Two sliding guides keep a pallet truck's lifting platform in line across the truck over a 120 mm vertical stroke, so 400 are needed a year. Measured backward from the platform bar's rear face, a cover sheet with an upright slit 8 mm wide lies from 6 to 8 mm, and a steel bulkhead with a slot 28.4 wide, rounded at its ends, from 8 to 18; the bar itself is 10 thick, with a 7.2 × 22.2 upright opening. Side forces are about 300 N in all, the joint is greased, and the platform needs 1.5 mm of freedom each way along the truck, since its lift already locates it there.

The guide must bear in a wide slot but reach the platform through a narrow one. Its neck is 28 mm across and runs in the bulkhead with 0.4 of side play. In front it becomes a tongue 7 wide, which passes the 8 mm slit, and then a tenon 7 × 22, which the bar's opening keeps from turning.

The shoulder before the neck stands 1.5 mm behind the cover sheet, and a 36 mm flange 1.5 mm behind the bulkhead. Both gaps close when the platform moves forward, and give it 1.5 mm that way. Backward the shoe stops nothing, and the bar stands 6 mm in front of the cover sheet. The flange can't pass the slot, so the shoe goes in from the back, and an M4 screw from the front draws it into the bar. The tenon is 0.5 shorter than the bar is thick, so the screw's washer clamps the bar.

Phosphor bronze slides well on steel. The round shape is turned, then tongue, tenon and thread are milled in one set-up.

The model, in CadQuery:

```python
"""Guide shoe."""

import cadquery as cq

PANEL_T = 2
DECK_X = 6
HEEL_T = 10
GUIDE_D = 28
GUIDE_FLANGE_D = 36
TONGUE_W = 7
TENON_H = 22
GUIDE_PLAY = 1.5
BULKHEAD_T = 10
BULKHEAD_BACK = -PANEL_T - BULKHEAD_T

TENON_L, TONGUE_L, SHOE_TAP_L = HEEL_T - 0.5, DECK_X + PANEL_T + GUIDE_PLAY, 15


def shoe_blank():
    """The platform bar's rear face lies at z = 0, and Z points backward."""
    neck = DECK_X - BULKHEAD_BACK + GUIDE_PLAY
    flange = (
        cq.Workplane("XY", origin=(0, 0, neck))
        .circle(GUIDE_FLANGE_D / 2)
        .extrude(4)
        .faces(">Z")
        .edges()
        .chamfer(0.5)
    )
    return (
        cq.Workplane("XY", origin=(0, 0, -TENON_L))
        .circle(GUIDE_D / 2)
        .extrude(TENON_L + neck)
        .union(flange)
    )


shoe = shoe_blank()
for level, high in ((TONGUE_L, GUIDE_FLANGE_D), (0, TENON_H)):
    shoe = shoe.cut(
        cq.Workplane("XY", origin=(0, 0, level))
        .circle(GUIDE_FLANGE_D)
        .rect(TONGUE_W, high)
        .extrude(-level - TENON_L)
    )
shoe = shoe.cut(
    cq.Workplane("XY", origin=(0, 0, -TENON_L)).circle(4 / 2).extrude(SHOE_TAP_L)
)

result = shoe
```
